Design the top of the pedestal on which a seated humanoid robot is mounted; 12 are needed a year, for indoor use. It closes a box 370 mm front to back and 750 mm wide, and lies on 38.1 mm square steel tubes that run crosswise, centred 164.4, 125 and 75 mm ahead of its middle and 55 and 164.4 mm behind. The torso stands on four M8 screws, 75 mm ahead and 55 behind, 70 to either side, and loads them with up to 100 N m. Each leg root is centred 144.7 mm ahead and 175 to the side, with four M6 screws at ±19.7 (fore and aft) by ±22 mm and two 6 mm dowels at ±26 mm sideways that set the leg's position. Also to pass are a cable trunk (30 mm, 6 behind the middle), a 16 mm lamp (128 behind) and a pedal lead (8 mm, 100 ahead and 185 to the right).

The top has to close the box, pass screws and cables, and locate two legs. The tubes beneath carry the load: every M8 and M6 screw sits over one, so the sheet is clamped there and hardly bends. The 100 N m become 100 / 0.13 = 770 N on a pair of M8 screws, straight into the tubes.

That allows a flat 3.04 mm sheet of S235, which welds to the steel tubes. The widest strip without support is 92 mm. Laser cutting gives the outline and all the plain holes in one operation, with no tool to pay for.

Only the legs need exact positions. Their four dowel holes are reamed to 6.03 mm, while the screws get clearance: 9 mm for M8 and 6.6 mm for M6. The lamp's hole is 16.2 mm. The outline is flush with the box, with 3 mm corners.

The model, in OpenSCAD:

```openscad
// Seat.

$fn = 96;
eps = 0.01;

HIP_Y = 175;
SPINE_X = -10;
PELVIS_BOLTS = [for (x = [-75, 55], y = [-70, 70]) [x, y]];
BOX_X = 370;
BOX_Y = 750;
PANEL = 1.52;
SEAT_T = 3.04;
TUBE = 38.1;
POST_X = BOX_X / 2 - PANEL - TUBE / 2;
HIP_SCREWS = [-POST_X, -125];
HIP_SCREW_Y = 22;
HIP_DOWEL_Y = 26;
LAMP_X = 128;
PEDAL_LEAD = [-100, HIP_Y + 10];
HIP_MIDDLE = (HIP_SCREWS[0] + HIP_SCREWS[1]) / 2;

CLEAR_6 = 6.6;
CLEAR_8 = 9;
DOWEL = 6.03;
CORNER_R = 3;

TRUNK_HOLE = 26;
TRUNK_X = SPINE_X + 16;
HIP_BOLTS = [for (x = HIP_SCREWS, way = [1, -1]) [x - HIP_MIDDLE, way * HIP_SCREW_Y]];
HIP_DOWELS = [for (way = [1, -1]) [0, way * HIP_DOWEL_Y]];

function on_hips(spots) =
    [for (side = [1, -1], p = spots) [HIP_MIDDLE + p[0], side * HIP_Y + p[1]]];

module holes(spots, d) {
    for (p = spots)
        translate([p[0], p[1], -eps])
            cylinder(d = d, h = SEAT_T + 2 * eps);
}

module panel() {
    linear_extrude(SEAT_T)
        offset(r = CORNER_R)
            square([BOX_X - 2 * CORNER_R, BOX_Y - 2 * CORNER_R], center = true);
}

difference() {
    panel();
    holes(PELVIS_BOLTS, CLEAR_8);
    holes(on_hips(HIP_BOLTS), CLEAR_6);
    holes([[TRUNK_X, 0]], TRUNK_HOLE + 4);
    holes([[LAMP_X, 0]], 16.2);
    holes([PEDAL_LEAD], 8);
    holes(on_hips(HIP_DOWELS), DOWEL);
}
```
